- Sheet for the toothed rotor cores of a stepper motor, each core 8 mm long. Datum: motor axis.
- Stator: bore Ø35, teeth 0.9 mm wide at 7.2° pitch; 0.1 mm air gap.
- Shaft: knurled seat Ø18.09 with a keyway 3 mm wide, its floor 7.8 mm from the axis.
- Ring magnets between cores: Ø33 outside, Ø18.3 bore.
- End sheet, a part of its own: the last sheet of each core, flat against the magnet, with through holes where this sheet has pegs.
- The two cores beside a magnet must stand half a tooth pitch apart. All cores should use the same sheet and the same keyway.
- A core must hold together until it is pressed on.
- Four cores share 1.45 N m.
- 1,200,000 a year.

One sheet has to give two tooth positions. A tab in the bore fits the keyway, and the teeth are set 1.8° off it, a quarter of the 7.2° pitch. Turn a core over and its teeth move to 1.8° on the other side, which is the half pitch wanted.

The tab is 2.96 mm wide in the 3 mm keyway, so a core can be out by 0.14° each way. Its tip is 8.0 mm from the axis and stays 0.2 mm off the keyway's floor. The Ø18 bore presses on the knurl's crests.

There are 50 parallel-sided teeth, 0.9 mm wide and, once ground, 0.9 mm deep. Their roots lie at Ø33, level with the magnet. The outside is ground to Ø34.8 on the shaft, which sets the gap. A sheet punched at that size would leave nothing to grind, so this one is punched at Ø35.0, which gives 0.1 mm of stock a side. The end sheet is ground along with it, and its designer is asked for the same Ø35.0.

The sheet is 0.5 mm M400-50A from a progressive die. Four half-sheared pegs on Ø25.5 press into the next sheet and hold the core together. A core is 15 of these sheets and one end sheet, whose holes take the last pegs; they stand 0.25 mm proud and would otherwise hold the magnet off.

The part in CadQuery (millimetres):

```python
"""Rotor lamination."""

import math

import cadquery as cq

SHEET = 0.5
PEG_D = 2  # half-sheared interlocks, which hold a stack until it is clamped or pressed on
PEG_HEIGHT, PEG_GRIP = 0.25, 0.02
ROTOR_PEG_CIRCLE, ROTOR_PEGS = 25.5, 4
ROTOR_TEETH = 50
TOOTH_ANGLE = 360 / ROTOR_TEETH
TOOTH_WIDTH = 0.9
TOOTH_DEPTH = 0.9
STATOR_BORE = 35
AIR_GAP = 0.1
ROTOR_D = STATOR_BORE - 2 * AIR_GAP  # once ground
GRIND_STOCK = 0.1  # on each side, ground off on the shaft
CORE_BORE = 18
KEYWAY_WIDTH, KEYWAY_FLOOR = 3, 7.8  # the floor is measured from the axis
TAB_WIDTH, TAB_TIP, TAB_R = KEYWAY_WIDTH - 0.04, KEYWAY_FLOOR + 0.2, 0.25  # the play is 0.14 deg each way
TOOTH_SHIFT = TOOTH_ANGLE / 4  # off the tab, so a core that is turned over stands half a tooth from one that isn't


def turned(point, degrees):
    """The point turned about the axis."""
    x, y = point
    a = math.radians(degrees)
    return x * math.cos(a) - y * math.sin(a), x * math.sin(a) + y * math.cos(a)


def tooth_gap(start, end):
    """Corners of the gap between two parallel-sided teeth, along +X from one radius to another."""
    half = TOOTH_ANGLE / 2
    side = [turned((r, TOOTH_WIDTH / 2), -half) for r in sorted((start, end))]
    return side + [(x, -y) for x, y in reversed(side)]


def rotor_sheet():
    tab_end = CORE_BORE / 2 + 1
    tab = (
        cq.Workplane("XY")
        .center(0, (TAB_TIP + tab_end) / 2)
        .rect(TAB_WIDTH, tab_end - TAB_TIP)
        .extrude(SHEET)
        .edges("|Z and <Y")
        .fillet(TAB_R)
    )
    gap = (
        cq.Workplane("XY")
        .polyline(tooth_gap(ROTOR_D / 2 - TOOTH_DEPTH, ROTOR_D / 2 + TOOTH_DEPTH))
        .close()
        .extrude(SHEET)
        .val()
    )
    gaps = (
        cq.Workplane("XY")
        .polarArray(0, TOOTH_SHIFT, 360, ROTOR_TEETH)
        .eachpoint(lambda place: gap.moved(place), True)
    )
    return (
        cq.Workplane("XY")
        .circle(ROTOR_D / 2 + GRIND_STOCK)
        .circle(CORE_BORE / 2)
        .extrude(SHEET)
        .cut(gaps)
        .union(tab)
    )


def rotor_pegs(diameter, z):
    return (
        cq.Workplane("XY", origin=(0, 0, z))
        .polarArray(ROTOR_PEG_CIRCLE / 2, 0, 360, ROTOR_PEGS)
        .circle(diameter / 2)
        .extrude(PEG_HEIGHT)
    )


result = (
    rotor_sheet()
    .cut(rotor_pegs(PEG_D, 0))
    .union(rotor_pegs(PEG_D + PEG_GRIP, SHEET))
)
```
